- Front half of the skin round a hospital robot's mast: wiped daily, hides leads, carries no structure.
- Datum: mast tube axis, z along it, front −y. Tube 35 mm across.
- Runs from the base shell, z = 135.5, to just below the head's bracket, z = 941. The base throat is 82 wide, its front at y = −38.
- The head's neck cover tilts round the top end and reaches down to z = 920 in front. Its slot is 55 wide; the slot's front edge comes to y = −27 at full tilt. The head's own lower edge then swings in to y = −28 at z = 838.
- Long edges: end at y = 5 in a rubber profile that grips a 2 mm wall, 3 deep. The rear half follows the same edge.
- Fixing posts with M3 threads: ends at y = −35.0, −25.4 and −22.2, at z = 147, 500 and 862.
- Sonar: two 16 mm cans at z = 207 and 233, faces at y = −58. Camera: 14 mm wide-angle lens, z = 277, same face.
- Small camera: 8 mm, at y = −32, z = 768, looking 60° down.
- 40 a year; cheap tooling only.

At 800 mm this skin is too long for most printers, and a join would collect dirt. ABS sheet drawn over one simple form gives it in a single white piece, trimmed and drilled afterwards. It starts as 3 mm sheet and is drawn to about 2 mm, which the edge profile grips.

A formed part must leave its tool. The section therefore goes on widening up to the rim, because its widest line would lie 8 mm beyond it; that is the draft. The cover narrows from 82 mm at the base to about 50 at the top.

The sonar and camera need a face at y = −58, well ahead of the skin. A tapered pod brings it there, with edges rounded by 9 to 11 mm and a 6 mm blend at its root so the sheet does not tear or thin sharply. A smaller pod makes room for the downward camera. The cans get 17 mm holes; the lens gets 19, so its wide view is not clipped.

CAD program (FreeCAD, mm):

```python
"""Front mast cover."""

import math
import FreeCAD as App
import Part
from FreeCAD import Vector

UP = Vector(0, 0, 1)
BACK = Vector(0, 1, 0)
BOTH = (1, -1)
PIVOT = 973
COVER = [(120, 43, 44, 42), (136, 41, 43, 40), (180, 36, 40, 36), (230, 32, 38, 31), (290, 30, 36, 26),
         (380, 29, 34, 23), (560, 27, 32, 20), (760, 25, 30, 18), (955, 25, 29, 18)]
COVER_FOOT, COVER_TOP, COVER_WALL, COVER_FULL, COVER_SKIRT = 136, 935, 2, 2.5, 8
SEAM_FRONT, SEAM_REAR = 5, 7  # the covers' rims stand in the grooves of an H-profile, against its web
FRONT_POD = ((-10, 48, 156, 400), (-58, 39, 165, 296), 9)
REAR_POD = ((14, 46, 198, 324), (66, 38, 215, 302), 9)
FLOOR_POD = ((-8, 38, 750, 826), (-47, 30, 772.5, 796), 6)
POD_BLEND, LOW_CAMERA_Z, FRONT_SONAR_Z = 6, 277, 220
REAR_SONAR_Z = 258
FLOOR_EYE = Vector(0, -32, 768)
FLOOR_DIP = 60
FLOOR_CAMERA_D = 8
FLOOR_CAMERA = App.Placement(FLOOR_EYE, App.Rotation(Vector(1, 0, 0), FLOOR_DIP - 90))
COVER_SCREW_Z = (147, 500, 862)
CAN_D = 16
CAN_PITCH = 26
LENS_D = 14


def block(xs, ys, zs):
    """A box between two values on each axis."""
    return Part.makeBox(*(abs(b - a) for a, b in (xs, ys, zs)), Vector(min(xs), min(ys), min(zs)))


def about(size, middle=0):
    return middle - size / 2, middle + size / 2


def rod(d, at, along, length):
    return Part.makeCylinder(d / 2, length, at, along)


def prism(points, along):
    """A straight body on a flat outline."""
    return Part.Face(Part.makePolygon([*points, points[0]])).extrude(along)


def running(steps):
    """The distance run at the start and after each step."""
    run = [0]
    for step in steps:
        run.append(run[-1] + step)
    return run


def passed(run, s):
    """How many of the marks in a run lie at or before s."""
    return sum(1 for r in run if r <= s)


def eased(rows, count):
    """Rows at even steps, on curves that pass through the given ones without overshoot."""
    steps = [math.hypot(b[0] - a[0], max(abs(v - u) for u, v in zip(a[1:4], b[1:4]))) for a, b in zip(rows, rows[1:])]
    run = running(steps)
    return [between(run, rows, run[-1] * i / (count - 1)) for i in range(count)]


def between(run, rows, s):
    rates = [[(v - u) / (q - p) for u, v in zip(a, b)] for a, b, p, q in zip(rows, rows[1:], run, run[1:])]
    slopes = [rates[0], *([2 * p * q / (p + q) if p * q > 0 else 0 for p, q in zip(a, b)] for a, b in zip(rates, rates[1:])), rates[-1]]
    k = min(passed(run, s), len(run) - 1) - 1
    h = run[k + 1] - run[k]
    t = (s - run[k]) / h
    return [(1 + 2 * t) * (1 - t) ** 2 * a + t * (1 - t) ** 2 * h * p + t * t * (3 - 2 * t) * b + t * t * (t - 1) * h * q
            for a, b, p, q in zip(rows[k], rows[k + 1], slopes[k], slopes[k + 1])]


def oval(z, half, y0, y1, mid, n0, n1, steps=9):
    """A level section from y1 round to y0 and back, widest at mid; a fullness of 2 is an ellipse."""
    def quarter(end, n):
        fine = []
        for k in range(201):
            t = k * math.pi / 400
            size = (abs(math.sin(t)) ** n + abs(math.cos(t)) ** n) ** (1 / n)
            fine.append(Vector(half * math.sin(t) / size, mid + (end - mid) * math.cos(t) / size, z))
        run = running((b - a).Length for a, b in zip(fine, fine[1:]))
        points = []
        for k in range(steps):
            s = run[-1] * k / steps
            i = passed(run, s) - 1
            points.append(fine[i] + (fine[i + 1] - fine[i]) * ((s - run[i]) / (run[i + 1] - run[i])))
        return [*points, fine[-1]]
    side = quarter(y1, n1) + quarter(y0, n0)[-2::-1]
    points = side + [Vector(-p.x, p.y, p.z) for p in side[-2:0:-1]]
    curve = Part.BSplineCurve()
    curve.interpolate(Points=points, PeriodicFlag=True, Parameters=[float(i) for i in range(len(points) + 1)])
    return Part.Wire([curve.toShape()])


def cover_at(z):
    """Half width, and depth of the front and of the rear cover."""
    return between([row[0] for row in COVER], COVER, z)[1:]


def crest(z, side):
    """The y of a cover's outside on its middle line; side is -1 in front."""
    return SEAM_REAR + cover_at(z)[2] if side > 0 else SEAM_FRONT - cover_at(z)[1]


def pod(sizes, wall):
    (y0, *root), (y1, *face), edge = sizes
    rates = [(b - a) / abs(y1 - y0) for a, b in zip(root, face)]
    rows = [(y0 + math.copysign(rise, y1), (root[0] + rates[0] * rise) / 2 - wall, *(root[i] + rates[i] * rise + s * wall * math.hypot(1, rates[i]) for i, s in ((1, 1), (2, -1))))
            for rise in (0, abs(y1 - y0) - wall)]
    outline = [Vector(-root[0], y, low) for y, _, low, _ in rows] + [Vector(-root[0], y, high) for y, _, _, high in rows[::-1]]
    body = prism(outline, Vector(2 * root[0], 0, 0))
    end = rows[-1][0]
    corners = [e for e in body.Edges if abs(e.CenterOfMass.x) < 1 and abs(e.CenterOfMass.y - end) < 0.01]
    body = body.makeFillet(edge + 2 - wall, corners)
    body = body.common(prism([Vector(s * half, y, 0) for s in BOTH for y, half, _, _ in rows[::s]], UP * PIVOT))
    return body.makeFillet(edge - wall, [e for e in body.Edges if abs(e.CenterOfMass.x) > 1 and abs(e.CenterOfMass.y - y0) > 1])


def cover_body(side, wall):
    """A mast cover's outer body, or the room in it. Its widest line lies past the rim, which gives the draft."""
    mid = (SEAM_REAR if side > 0 else SEAM_FRONT) - side * COVER_SKIRT
    sections = []
    for z, half, front, rear in eased(COVER, 24):
        depth = (rear if side > 0 else front) + COVER_SKIRT
        half /= (1 - (COVER_SKIRT / depth) ** COVER_FULL) ** (1 / COVER_FULL)
        sections.append(oval(z, half - wall, mid + side * (depth - wall), mid - side * (depth - wall), mid, COVER_FULL, COVER_FULL, 6))
    body = Part.makeLoft(sections, True, False, False, 8)
    for sizes in [REAR_POD] if side > 0 else [FRONT_POD, FLOOR_POD]:
        body = body.fuse(pod(sizes, wall))
    skin = max(body.Faces, key=lambda f: f.Area)
    outer = skin.OuterWire
    seams = [e for w in skin.Wires if not w.isSame(outer) for e in w.Edges]
    return body.makeFillet(POD_BLEND + wall, seams)


def cover_holes(side):
    """Diameter, place on the outside and way in of each hole in a mast cover."""
    face, sonar = (REAR_POD[1][0], REAR_SONAR_Z) if side > 0 else (FRONT_POD[1][0], FRONT_SONAR_Z)
    holes = [(3.6, Vector(0, crest(z, side), z), Vector(0, -side, 0)) for z in COVER_SCREW_Z]
    holes += [(CAN_D + 1, Vector(0, face, z), Vector(0, -side, 0)) for z in about(CAN_PITCH, sonar)]
    if side < 0:
        holes += [(LENS_D + 5, Vector(0, face, LOW_CAMERA_Z), BACK),
                  (FLOOR_CAMERA_D, FLOOR_CAMERA.multVec(Vector(0, 0, -3.5)), FLOOR_CAMERA.Rotation.multVec(UP))]
    return holes


side = -1

cover = cover_body(side, 0)
cover = cover.common(block(about(200), (SEAM_REAR if side > 0 else SEAM_FRONT, side * 100), (COVER_FOOT, COVER_TOP)))
cover = cover.cut(cover_body(side, COVER_WALL))
for d, at, along in cover_holes(side):
    cover = cover.cut(rod(d, at - along, along, COVER_WALL + 2))

result = cover
Part.show(result)
```
